This plate spreads a blowout magnet's field over the arc and carries one side of the arc chute, which weighs under 1 kg.

Datum: the axis of the magnet's 30 mm core, clamped by an M6 screw; u runs up the panel, v out from it. The coil gives 690 ampere-turns at 250 A. The opposite plate is 54.6 mm away. The arc burns outward of a copper horn whose outer face is at v = 43: cover u −25 to 0, v 43 to 80, small openings aside.

The chute's side runs 0.3 mm inside the plate. Its sill, at v = 41 from u = −27 to 44, needs support. A 12 mm washer on its side, at u = 59, v = −24, must be kept from moving outwards; it slides in from above.

An insulating key, v −40 to −34, begins 2.3 mm from the plate and has a slot 2.2 mm wide at u = 32 and 8.1 mm deep from the plate, to locate it. A clip is riveted on at (−18.7, 58.5) and (−6.8, 63.6) with 3 mm rivets. Yearly: 2,000.

The plate must be magnetic and stiff enough for tabs and rivets, so it is 2 mm S355 steel, laser-cut, formed and zinc-plated.

The gap field is about 4π × 10⁻⁷ × 690 / 0.0546 = 16 mT. Over some 6,000 mm² that makes 95 µWb. The plate is tightest at v = 15, just outward of the core, where it is 38 mm wide: the 5,000 mm² beyond draw 79 µWb through 38 × 2 = 76 mm², which makes 1.0 T at 250 A. By twice that current the steel saturates there.

Two tabs are bent inwards. One, 10 mm wide, has its top at v = 41 and reaches 6 mm in, 5.7 mm of it under the chute's sill. The other, 9 mm wide and 8 mm long, enters the key's slot by 5.7 mm, with 3 mm of its width, and stops the plate turning about the core screw.

A leg runs toward the panel at u = 49 to 71 and ends 0.7 mm outward of the washer, so the chute can't tip. A bevel, 9 × 5 mm, leads the washer in. The rivet holes are countersunk on the inner face, where the chute slides past.

CAD program (OpenSCAD, mm):

```openscad
// Pole plate front. x is u and z is v, from the core's axis. Its inner face lies on y = 0, and +y points to the opposite plate. The lanced tab carries the chute.

$fn = 96;
eps = 0.01;

CLEAR = 6.6;  // ISO 273 clearance hole, M6
WASHER = [6.4, 12, 1.6];  // ISO 7089, M6
CHUTE_SILL = 41;
CHUTE_SCREWS = [[-39, 127], [59, -24]];
CHEEK_T = 2;
CHEEK_TOE = 33;
CHEEK_TOE_Z = [-37, -28];
CHEEK_TAB = 8;
HOOK_LEAD = [9, 5];  // leads the chute's washer in under the hook
CHEEK_HOOK = CHUTE_SCREWS[1][1] + WASHER[1] / 2 + 0.7;  // the nut and washer of the chute screw nearer the panel slide in behind this edge, so the chute can't tip
CHEEK = [
    [-39, 80, 8],
    [0, CHEEK_TOE_Z[0], 25],
    [CHEEK_TOE - 2 * CHEEK_T, CHEEK_TOE_Z[0]],
    [CHEEK_TOE - 2 * CHEEK_T, CHEEK_TOE_Z[1]],
    [26, -19],
    [19, -19, 1],
    [19, 17, 6],
    [49, 17, 6],
    [49, CHEEK_HOOK, 1],
    [71 - HOOK_LEAD[0], CHEEK_HOOK, 5],
    [71, CHEEK_HOOK + HOOK_LEAD[1], 2],
    [71, 47, 22],
    [12, 47, 14],
    [-4, 94, 8]
];  // corners and their radii
LANCE_X = -3;
LANCE_W = 10;
LANCE_H = 13;
CLIP = [-27, 55, 23];  // x, z and angle
CLIP_RIVETS = [9, 22];
RIVET_HOLE = 3.1;
RIVET_HEAD = 5.2;

tab_top = CHUTE_SILL + CHEEK_T;

function xy(p) = [p[0], p[1]];
function unit(v) = v / norm(v);

// The arc of radius r that rounds corner b between its neighbours a and c.
function arc(a, b, c, r) =
    let (
        u = unit(a - b),
        v = unit(c - b),
        half = acos(u * v) / 2,
        middle = b + unit(u + v) * r / sin(half),
        start = b + u * r / tan(half) - middle,
        from = atan2(start[1], start[0]),
        turn = (180 - 2 * half) * sign(cross(v, u)),
        steps = max(2, ceil($fn * abs(turn) / 360))
    )
    [for (i = [0 : steps])
        middle + r * [cos(from + turn * i / steps), sin(from + turn * i / steps)]];

// A face through corners [x, y] or [x, y, radius].
module outline(corners) {
    n = len(corners);
    polygon([
        for (i = [0 : n - 1])
            let (b = corners[i])
            each len(b) < 3
                ? [b]
                : arc(xy(corners[(i + n - 1) % n]), xy(b), xy(corners[(i + 1) % n]), b[2])
    ]);
}

// A countersunk rivet hole down from z = 0.
module rivet_hole() {
    sink = (RIVET_HEAD - RIVET_HOLE) / 2;
    translate([0, 0, -CHEEK_T - eps])
        cylinder(d = RIVET_HOLE, h = CHEEK_T + 2 * eps);
    translate([0, 0, -sink])
        cylinder(r1 = RIVET_HOLE / 2, r2 = RIVET_HEAD / 2 + eps, h = sink + eps);
}

module cheek() {
    rotate([90, 0, 0])
        linear_extrude(CHEEK_T)
            difference() {
                outline(CHEEK);
                translate([LANCE_X - LANCE_W / 2 - CHEEK_T, tab_top - LANCE_H])
                    square([LANCE_W + 2 * CHEEK_T, LANCE_H]);
                circle(d = CLEAR);
            }
}

module lance() {
    translate([LANCE_X - LANCE_W / 2, 0, 0])
        rotate([90, 0, 90])
            linear_extrude(LANCE_W)
                outline([
                    [CHEEK_TAB - CHEEK_T, CHUTE_SILL],
                    [0, CHUTE_SILL, CHEEK_T],
                    [0, tab_top + CHEEK_T],
                    [-CHEEK_T, tab_top + CHEEK_T],
                    [-CHEEK_T, CHUTE_SILL - CHEEK_T, 2 * CHEEK_T],
                    [CHEEK_TAB - CHEEK_T, CHUTE_SILL - CHEEK_T]
                ]);
}

module toe() {
    translate([0, 0, CHEEK_TOE_Z[0]])
        linear_extrude(CHEEK_TOE_Z[1] - CHEEK_TOE_Z[0])
            outline([
                [CHEEK_TOE - CHEEK_T, CHEEK_TAB],
                [CHEEK_TOE - CHEEK_T, 0, CHEEK_T],
                [CHEEK_TOE - 3 * CHEEK_T, 0],
                [CHEEK_TOE - 3 * CHEEK_T, -CHEEK_T],
                [CHEEK_TOE, -CHEEK_T, 2 * CHEEK_T],
                [CHEEK_TOE, CHEEK_TAB]
            ]);
}

difference() {
    union() {
        cheek();
        lance();
        toe();
    }
    translate([CLIP[0], 0, CLIP[1]])
        rotate([0, -CLIP[2], 0])
            for (x = CLIP_RIVETS)
                translate([x, 0, 0])
                    rotate([-90, 0, 0])
                        rivet_hole();
}
```
